- Holds one long side of a microplate stack in a lift-off magazine, and swings open to let plates pass. Heights and distances are from its hinge axis; inboard is toward the plates.
- Two of them share 50 N and must hold it without power.
- Lowest plate: flange underside 7.2 mm up, edge 7.26 mm inboard. The plate guides stand 6.8 mm inboard; the open part must clear them.
- Hinge: 3 mm pins, 10.7 mm into each end, in a bay 90.8 mm long. The magazine's foot is 3.8 mm below.
- Closed stop: a wall 0.5 mm inboard, 9.0 to 12.9 mm up, 42 mm long.
- Opening: 13° outward, stopped by the bay's roof, 9.0 mm up. A lift first raises the stack 2 mm off the part; then it is pulled open by an electromagnet of about 1 N. Its two poles lie 5.1 mm outboard, 32 mm overall, 1.2 to 11.2 mm up.
- Closing spring: 3 mm across, 1 N downward, 3.6 mm inboard, lower end 1.7 mm up.
- The magazine is also lowered over standing stacks.
- Wiped with 70% ethanol; 800 a year.

The stack itself has to keep this part shut, so the lip sits inboard of the hinge. It ends 8.35 mm in, 1.1 mm under the flange, and 25 N × 7.8 mm = 195 N mm presses the 40 mm tail against its stop.

The magnet needs steel. I saw bar and mill it; a free-cutting grade suits 800 a year with two bores 11 mm deep in each. Nickel plating protects it from wiping.

Turned by 13°, the lip stands 0.15 mm behind the guides. The upper back slopes by the same 13°, so it then lies parallel to the poles, 0.4 mm away. A 45° ramp behind the lip centres the plate. The underside slopes too, so a flange met from below pushes the catch aside.

The spring sits in a 3.5 mm seat. Above it a 5 mm wide slot, which interrupts the lip, gives the coils room when the catch tilts. Bores of 3.15 mm turn freely on the pins.

The part in OpenSCAD (millimetres):

```openscad
// Catch. Its origin is on its pins. It leans inward, so the stack's weight holds its tail against the closed stop.

$fn = 96;
eps = 0.01;

LIP = [41.65, 6];
LIP_RAMP = [42.9, 0.5];
CATCH_PIN = [50, -1.2];
CATCH_SWING = 13;
CATCH_X = 45;
CATCH_W = 12;
CATCH_H = 15;
CATCH_HEEL = [-4.3, -2.6];
TAIL_X = 20;
TAIL_Y = 49.5;
CATCH_BORE = 3.15;
CATCH_BORE_L = 11;
CATCH_TOP = LIP[1] + LIP_RAMP[1] - CATCH_PIN[1];
SPRING_Y = 46.4;
SPRING_Z = 0.5;
SPRING_SEAT = 3.5;
SPRING_SINK = 1.5;
SPRING_ROOM = 5;
MAGNET = [32, 15, 10];
MAGNET_Y = 62.6;
MAGNET_GAP = 0.4;

lip_y = LIP[0] - CATCH_PIN[0];
lip_z = LIP[1] - CATCH_PIN[1];
seat = [SPRING_Y, SPRING_Z] - CATCH_PIN;
ramp = LIP_RAMP[0] - CATCH_PIN[0];
tail = TAIL_Y - CATCH_PIN[0];
back = lip_y + CATCH_W;
low = CATCH_HEEL[1];
top = low + CATCH_H;
knee = (MAGNET_Y - MAGNET[1] / 2 - MAGNET_GAP - CATCH_PIN[0] - back * cos(CATCH_SWING)) / sin(CATCH_SWING);

// the ramp centres a plate on the lips; the sloping back lies flat to the magnet when open
module profile() {
    polygon([
        [lip_y, lip_z],
        [lip_y, lip_z - 0.6],
        CATCH_HEEL,
        [back, low],
        [back, knee],
        [back - (top - knee) * tan(CATCH_SWING), top],
        [tail, top],
        [tail, CATCH_TOP],
        [ramp + LIP_RAMP[1], CATCH_TOP],
        [ramp, lip_z]
    ]);
}

module catch() {
    difference() {
        rotate([90, 0, 90])
            linear_extrude(2 * CATCH_X, center = true)
                profile();

        // the tail stays only in the middle
        for (side = [-1, 1])
            translate([side > 0 ? TAIL_X : -CATCH_X - eps, tail - eps, CATCH_TOP])
                cube([CATCH_X - TAIL_X + eps, back - tail + 2 * eps, top - CATCH_TOP + eps]);

        // pin bores
        for (side = [-1, 1])
            translate([side * (CATCH_X + eps), 0, 0])
                rotate([0, -90 * side, 0])
                    cylinder(d = CATCH_BORE, h = CATCH_BORE_L + eps);

        // room for the spring
        translate([0, seat[0], seat[1] + SPRING_SINK])
            linear_extrude(lip_z)
                hull()
                    for (y = [-8, 0])
                        translate([0, y])
                            circle(d = SPRING_ROOM);

        // spring seat
        translate([0, seat[0], seat[1]])
            cylinder(d = SPRING_SEAT, h = lip_z - seat[1]);
    }
}

catch();
```
